Two identical weights go on the barbell of a steel weightlifter ornament, 120 a year in all. Each should weigh 70 to 90 g, look like a reused machine part, and match its partner.

The bar is a 6 mm steel rod with square ends. Measured inwards from the bar's end, the lifter's hand joint begins at 18.7 mm, so the weight may cover 18 mm at most. Outwards it may stand 17 mm beyond the bar's end.

The weight must find its own position along the bar, because the barbell has to be centred within 1 mm. It must not rattle or come off when the figure is lifted by it. Bare hands hold it, indoors.

Position comes from a blind bore: the bar's end stops on its floor, so no measuring is needed at the bench. The bore is 6.2 mm wide, for easy entry on the 6 mm rod, and 16 mm deep from the inner face. The weight thus ends 2.7 mm short of the hand joint.

The body is turned from S235 bar, 24 mm in diameter and 25 mm long, and weighs about 81 g. It stands 9 mm beyond the bar's end.

A dish in the inner face, 18 mm wide and 1.5 mm deep, takes part of the weld that holds the bar. A 4 mm side hole, lightly countersunk, looks like an old set-screw hole. It reaches the bore, so hot air can escape while the inner end is welded shut.

Both outer edges have 0.8 mm chamfers and the piece is tumbled, for the hand. A fine ring runs round it near the outer end.

CAD program (CadQuery, mm):

```python
"""Weight. Its inner face is z = 0 and its outer end is up; the bar's end stops at z = 16."""

from math import radians, tan
import cadquery as cq

LINE_W, LINE_DEPTH = 0.5, 0.3  # the fine ring near the outer end
WEIGHT_D, WEIGHT_L, WEIGHT_EDGE, WEIGHT_LINE_AT = 24, 25, 0.8, 21
DISH_D, DISH_L = 18, 1.5
BORE_D, BORE_L = 6.2, 16
SIDE_HOLE_D, SIDE_HOLE_SINK = 4, 5.5


def drilled(d, depth):
    """Half the section of a hole drilled from z = 0, with its 118 degree point."""
    return (0, 0), (d / 2, 0), (d / 2, depth), (0, depth + d / 2 / tan(radians(59)))


line = (
    cq.Workplane("XY", origin=(0, 0, WEIGHT_LINE_AT - LINE_W / 2))
    .circle(WEIGHT_D)
    .circle(WEIGHT_D / 2 - LINE_DEPTH)
    .extrude(LINE_W)
)
dish = cq.Workplane("XY").circle(DISH_D / 2).extrude(DISH_L)
bore = (
    cq.Workplane("XZ")
    .polyline(drilled(BORE_D, BORE_L))
    .close()
    .revolve(360, (0, 0, 0), (0, 1, 0))
)

weight = (
    cq.Workplane("XY")
    .circle(WEIGHT_D / 2)
    .extrude(WEIGHT_L)
    .edges("%CIRCLE")
    .chamfer(WEIGHT_EDGE)
    .cut(line)
    .cut(dish)
    .cut(bore)
    .copyWorkplane(cq.Workplane("YZ", origin=(WEIGHT_D / 2, 0, WEIGHT_L / 2)))
    .cskHole(SIDE_HOLE_D, SIDE_HOLE_SINK, 90, depth=WEIGHT_D / 2)
)

result = weight
```
